- Barrier inside a bonded vacuum flange: it keeps a copper layer and an aluminium layer from forming brittle compounds.
- Datum: the flange's front face. The copper's rear surface lies 7.5 mm behind it; the aluminium follows directly behind this part.
- All layers are joined over their whole area in the solid state, as plate, and are machined together afterwards.
- The finished flange is 203 mm outside with a 146.0 mm bore. Twenty M8 threads on a 181 mm circle pass through every layer.
- The edge in the bore is part of the vacuum wall and must be gas-tight.
- Heat: up to 300 °C briefly while a tube is welded in behind, then repeated 24-hour bakes at 150 °C.
- Air pressure presses the layers together with 2.2 kN.
- Two per chamber, 80 a year.

Heat is the problem here, not load: 2.2 kN over about 14,600 mm² is only 0.15 MPa. Copper and aluminium in direct contact would grow brittle compounds during welding and baking, and the joint is a vacuum wall. Titanium grade 2 separates them, and it is ductile enough to be explosion-welded as sheet.

The layer is 0.3 mm thick. It only has to be continuous, since the steel and aluminium on either side give the flange its stiffness.

It is never handled as a loose ring. The sheet is bonded into the plate first; then the rim and the 146.0 mm bore are turned, and the 20 holes drilled and tapped, through all layers at once. Its edges therefore lie flush with its neighbours', with no step in the bore to hold gas.

The part in build123d (millimetres):

```python
"""CF160 titanium layer."""

from typing import NamedTuple
from build123d import *

WALL = 3.2  # all tubes: 1/8 in, drawn seamless, the outside within 0.25; the body would buckle at about 15 bar
COPPER = 0.5
TITANIUM = 0.3  # keeps the copper from the aluminium
BEAD_HEIGHT = 1.2  # seal welds, on the vacuum side


class Port(NamedTuple):
    """A fixed, tapped CF flange to ISO 3669, and its tube."""
    name: str
    outside: float
    thick: float
    bolt_circle: float
    bolts: int
    thread: float  # metric coarse, the series
    recess: float  # centres the copper gasket
    knife: float
    tube: float
    play: float  # of the tube in its socket and opening, on the diameter, and the socket's lead-in
    steel: float  # thickness of the stainless layer
    socket: float  # depth of the tube's seat, in the aluminium only
    reach: float  # from the middle of the chamber to the face
    ripple: float  # pitch of the ripples on its seal welds
    proud: float  # height of the weld in the flange's bore
    foot: float = 0  # from the middle of the chamber to the ledges under the tube

    @property
    def bore(self):
        return round(self.tube - 2 * WALL, 1)

    @property
    def clear(self):
        """What passes the weld."""
        return self.bore - 2 * self.proud

    @property
    def bond(self):
        """From the face to the aluminium."""
        return self.steel + COPPER + TITANIUM

    @property
    def seat(self):
        """From the middle of the chamber to the tube's square end."""
        return self.reach - self.thick + self.socket


CF160 = Port("CF160", outside=203, thick=22.3, bolt_circle=181, bolts=20, thread=8, recess=171.4, knife=166.1,
             tube=152.4, play=0.8, steel=7, socket=3, reach=159, ripple=5, proud=BEAD_HEIGHT)


def bolt_pattern(cf):
    """The holes straddle the y axis, along which the flange's steel face has its leak-check grooves."""
    return PolarLocations(cf.bolt_circle / 2, cf.bolts, start_angle=90 + 180 / cf.bolts)


cf = CF160
cf = cf
depth = cf.steel + COPPER
thickness = TITANIUM

with BuildPart() as layer:
    with BuildSketch(Plane.XY.offset(-depth)):
        Circle(cf.outside / 2)
    extrude(amount=-thickness)
    Hole(cf.bore / 2)
    with bolt_pattern(cf):
        Hole(cf.thread / 2)

result = layer.part
```
